In a firefighting nozzle, a spring-loaded cup slides on a fixed stem and opens under water pressure; this part closes the cup, loads its springs and limits its lift. Heights are from the cup's floor when shut. The cup has a 51 mm bore and a rim at 32 mm. The stem is 13.9 mm in diameter up to a shoulder at 23 mm, then, after a 3 mm relief, M10 to 41 mm, with a hexagon socket in its end to hold it still. The disc springs have a 25.4 mm bore and 50 mm outside diameter; they press with 700 N at 25 mm length and 1,320 N at 19 mm. The cup must lift exactly 6 mm, pushed by 1,500 N of water. Fitters remove it with a spanner to clean out grit. 100 a year.

Screwing the part home on the stem's shoulder sets everything at once, with no adjustment. Its flange then lies 25 mm above the cup's floor, which loads the springs to 700 N.

A 24.9 mm foot reaches down inside the springs and keeps them centred. It ends 6 mm above the floor, so the rising cup meets it at the required lift. There the springs carry 1,320 N and the foot the other 180.

The flange is 50.6 mm in diameter. It leaves the cup 0.2 mm all round to slide past, and keeps coarse grit off the springs. When shut, it is flush with the rim.

Above it, a 25 mm knob with flats 22 mm apart takes the spanner, and its length gives the M10 thread about 15 mm of engagement. It is turned from 6061 bar, the flats are milled, and anodising protects it from the water.

The model, in FreeCAD:

```python
"""Baffle knob. The floor of the shut cup lies at z = 404 (CUP_Z), and z points out of the cup."""

import FreeCAD as App
import Part
from FreeCAD import Vector

SIDES = (1, -1)  # +x, -x
BAFFLE_TOP = 436
NOZZLE_TOP = 447
BAFFLE_LIFT = 6
CUP_Z = 404
CUP_ID = 51
STACK = (25.4, 50, 25)
GUIDE_D = 14
GUIDE_TOP = 427
KNOB_D = 25
KNOB_FLATS = 22


def half(points):
    """Half section (radius, height, chamfer) of a round piece."""
    corners = [Vector(p[0], 0, p[1]) for p in points]
    outline = []
    for i, p in enumerate(points):
        corner = corners[i]
        if len(p) > 2 and p[2]:
            for other in (corners[i - 1], corners[(i + 1) % len(corners)]):
                outline.append(corner + (other - corner).normalize() * p[2])
        else:
            outline.append(corner)
    return Part.Face(Part.makePolygon(outline + [outline[0]]))


def block(x0, x1, y0, y1, z0, z1):
    return Part.makeBox(abs(x1 - x0), abs(y1 - y0), abs(z1 - z0), Vector(min(x0, x1), min(y0, y1), min(z0, z1)))


STACK_TOP, KNOB_FOOT = CUP_Z + STACK[2], CUP_Z + BAFFLE_LIFT
KNOB_SECTION = [(GUIDE_D / 2 + 0.25, KNOB_FOOT), (STACK[0] / 2 - 0.25, KNOB_FOOT, 1), (STACK[0] / 2 - 0.25, STACK_TOP), (CUP_ID / 2 - 0.2, STACK_TOP, 0.5), (CUP_ID / 2 - 0.2, BAFFLE_TOP, 0.5),
                (KNOB_D / 2, BAFFLE_TOP), (KNOB_D / 2, NOZZLE_TOP, 1.5), (5, NOZZLE_TOP), (5, GUIDE_TOP), (GUIDE_D / 2 + 0.25, GUIDE_TOP)]

part = half(KNOB_SECTION).revolve(Vector(0, 0, 0), Vector(0, 0, 1), 360)
for s in SIDES:  # spanner flats
    part = part.cut(block(s * KNOB_FLATS / 2, s * KNOB_D, -KNOB_D, KNOB_D, BAFFLE_TOP, NOZZLE_TOP))

result = part.removeSplitter()
Part.show(result)
```
